A union nut joins a drain pipe to the lower end of a washbasin's waste. It will be seen by anyone who sits in the room.

- The waste has a G1 1/4 male thread. Its last 14 mm are free; a backnut sits above them.
- Against the waste's end lie a washer, 1.6 thick when squeezed, and then the pipe's collar, 38 across and 4 high.
- The pipe is 32 across and passes down through the nut, which must slide and turn on it.
- Fitters start it by hand and finish with a spanner, in a tight space.
- Drips and cleaners reach it.
- Yearly quantity 20,000.

The stack sets the height: a 2 mm lip, the 4 collar, the 1.6 washer and 10.4 over the waste make 18. This leaves nearly 4 below the backnut for tightening.

The lip's bore is 32.5: it slides on the pipe, yet catches the collar by 2.75 all round. The thread ends in a 3.8 wide relief, so that the tool can run out before the lip.

Outside it is 48 across, which leaves 3 over the thread. Twelve shallow flats, 46.6 across, circle the closed end; a spanner finds a new grip every 30 degrees, and 2.2 of wall remains under them.

I turn it from C360 brass tube, which cuts freely and wastes little in the bore, then mill the flats and chrome it.

The model, in OpenSCAD:

```openscad
// Inlet nut, drawn upside down: in place it opens upward, to the waste.

$fn = 96;
eps = 0.01;

G114 = [41.91, 2.309];
PIPE_BORE = 32.5;
NUT_FLATS = 12;
NUT_FLAT_DEPTH = 0.7;
INLET_NUT = [G114, 48, 18, 2];

// An upright cylinder on the axis.
module post(d, z0, z1) {
    translate([0, 0, z0]) cylinder(d = d, h = z1 - z0);
}

// Width of the groove in which a thread ends.
function relief(thread) = round(1.65 * thread[1] * 10) / 10;

// A union nut, open below, with its lip from z = 0 up and flats round its closed end.
module make_nut(thread, d, height, lip, chamfer = 1) {
    difference() {
        rotate_extrude()
            polygon([
                [0, lip - height],
                [d / 2, lip - height],
                [d / 2, lip - chamfer],
                [d / 2 - chamfer, lip],
                [0, lip]
            ]);

        // flats
        for (i = [0 : NUT_FLATS - 1])
            rotate([0, 0, i * 360 / NUT_FLATS])
                translate([d / 2 - NUT_FLAT_DEPTH, -d / 4, lip - height / 2])
                    cube([4, d / 2, height / 2 + eps]);

        post(thread[0], lip - height - eps, 0);
        post(thread[0] + 0.2, -relief(thread), 0);
        post(PIPE_BORE, -eps, lip + eps);
    }
}

make_nut(INLET_NUT[0], INLET_NUT[1], INLET_NUT[2], INLET_NUT[3]);
```
